Under its belly a robot vacuum cleaner has two metal pads that rest on the sprung contacts of its dock. Each dock contact is 20 mm wide across the robot, slides on at every docking, presses with about 0.7 N and passes 0.6 A at 19 V. One pad sits on a plastic floor 3 mm thick, between two slots that run through it. Between the slots the floor's underside is recessed 0.15 mm, and along their inner edges it has steps 0.6 mm deep and 0.4 mm wide, which clear the pad's bends. Each slot is 1.4 mm wide and 15.4 mm long, and their inner faces are 19.2 mm apart across the robot. The contact face may stand up to 0.5 mm below the belly. A 1.4 mm lead is soldered on from inside, where at least 10 mm above the floor is free. The pad must go in from below by hand and stay without screws or glue. Household dust and damp mustn't spoil the contact; 100,000 are needed a year.

One strip of metal can be contact, clip and solder tag at once. I use half-hard brass C260, 0.4 mm thick and 15 mm wide: it conducts, forms and solders well, and nickel plating keeps the face from tarnishing.

The face is 20 mm long across the robot, as wide as the dock's contact, so a sideways error still leaves overlap. Both ends turn up through the slots as legs. Just above the floor each leg has a knee bent 0.6 mm inward, or 0.65 mm to its unrounded corner. The legs spread as the pad is pushed in, then the knees close over the floor's upper edges and hold it. Their tips lean outward again, which guides them in, and end about 4 mm above the floor, where the lead is soldered. Under an even push the spreading stresses the strip to about 300 MPa. Half-hard brass yields near 360 MPa and springs back; soft brass would stay open.

The recess, only 0.15 mm deep, sets the face's height. If the face stood just 0.1 mm below the belly, its upper side would lie 0.3 mm above the belly, and pad and floor would overlap by 0.15 mm. So it stands 0.3 mm below the belly, within the 0.5 mm allowed. Its upper side then lies 0.1 mm above the belly, which leaves 0.05 mm of room in the recess.

The blank is a plain rectangle without holes. It is stamped from strip and bent on a multi-slide, with an inner bend radius equal to the thickness. At 0.4 mm the bends end 0.1 mm below the tops of the floor's steps; at 0.6 mm they would run 0.1 mm past them and foul their edges.

CAD program (build123d, mm):

```python
"""Charging pad. y runs across the robot and z up from the ground; the belly lies at z = 10 and the floor's upper side at z = 13."""

import math
from build123d import *

FLOOR = 3
DRAFT = 0.6
BELLY_Z = 10
FLOOR_Z = BELLY_Z + FLOOR
PAD_SIZE = (20, 15)
PAD_T = 0.4
PAD_Z = (9.7, 17)


def both(points):
    """One half of an outline, followed by its mirror image."""
    return [*points, *[(-p[0], *p[1:]) for p in reversed(points)]]


def shifted(points, by, closed=True):
    """The corners of a polyline moved to its left."""
    ways = [(Vector(*q[:2]) - Vector(*p[:2])).normalized() for p, q in zip(points, [*points[1:], points[0]])]
    if not closed:
        ways[-1] = ways[-2]
    moved = []
    for i, p in enumerate(points):
        a, b = ways[i - 1 if closed or i else 0], ways[i]
        step = Vector(-a.Y - b.Y, a.X + b.X) * (by / (1 + a.dot(b)))
        moved.append((p[0] + step.X, p[1] + step.Y, *[max(r - by * math.copysign(1, a.cross(b).Z), 0.4) for r in p[2:]]))
    return moved


def outline(points):
    """A polygon; a third number rounds that corner."""
    with BuildSketch() as sketch:
        with BuildLine():
            Polyline([p[:2] for p in points], close=True)
        make_face()
        for x, y, *radius in points:
            if radius:
                fillet(sketch.vertices().sort_by_distance((x, y, 0))[0], radius[0])
    return sketch.sketch


def prism(sketches, z0, z1, draft=DRAFT, rounded=0):
    """Solids that have the sketches' size at z0 and narrow toward z1, where their edges may be rounded."""
    solids = []
    for sketch in sketches if isinstance(sketches, list) else [sketches]:
        for face in sketch.faces():
            solid = Solid.extrude(Pos(0, 0, z0) * face, (0, 0, z1 - z0))
            if draft:
                flanks = [f for f in solid.faces() if abs(f.normal_at().Z) < 0.5]
                solid = solid.draft(flanks, Plane((0, 0, z0), z_dir=(0, 0, z1 - z0)), draft)
            if rounded:
                solid = solid.fillet(rounded, solid.edges().group_by(Axis.Z)[-1 if z1 > z0 else 0])
            solids.append(solid)
    return solids


def pad(sketches, z0, z1, draft=DRAFT, on=Plane.XY, within=None, rounded=0, mode=Mode.ADD):
    solids = [on.location * s for s in prism(sketches, z0, z1, draft, rounded)]
    add([part for s in solids for part in (s & within).solids()] if within else solids, mode=mode)


def bent_strip(points, thickness, radius, width):
    """Strip whose middle runs through points (y, z), with that inner radius, but never less than 0.4."""
    inner = shifted([points[0], *[(*p, radius + thickness / 2) for p in points[1:-1]], points[-1]], thickness / 2, False)
    outer = shifted([points[0], *[(*p, radius + thickness / 2) for p in points[1:-1]], points[-1]], -thickness / 2, False)
    pad(outline(inner + outer[::-1]), -width / 2, width / 2, 0, Plane.YZ)


PAD_LEG = [(-0.2, PAD_Z[1]), (0.65, FLOOR_Z + 1.3), (0, FLOOR_Z), (0, PAD_Z[0] + PAD_T / 2)]  # its knee snaps over the chassis floor
PAD_PATH = both([((PAD_T - PAD_SIZE[0]) / 2 + inward, z) for inward, z in PAD_LEG])

with BuildPart() as contact:
    bent_strip(PAD_PATH, PAD_T, PAD_T, PAD_SIZE[1])

result = contact.part
```
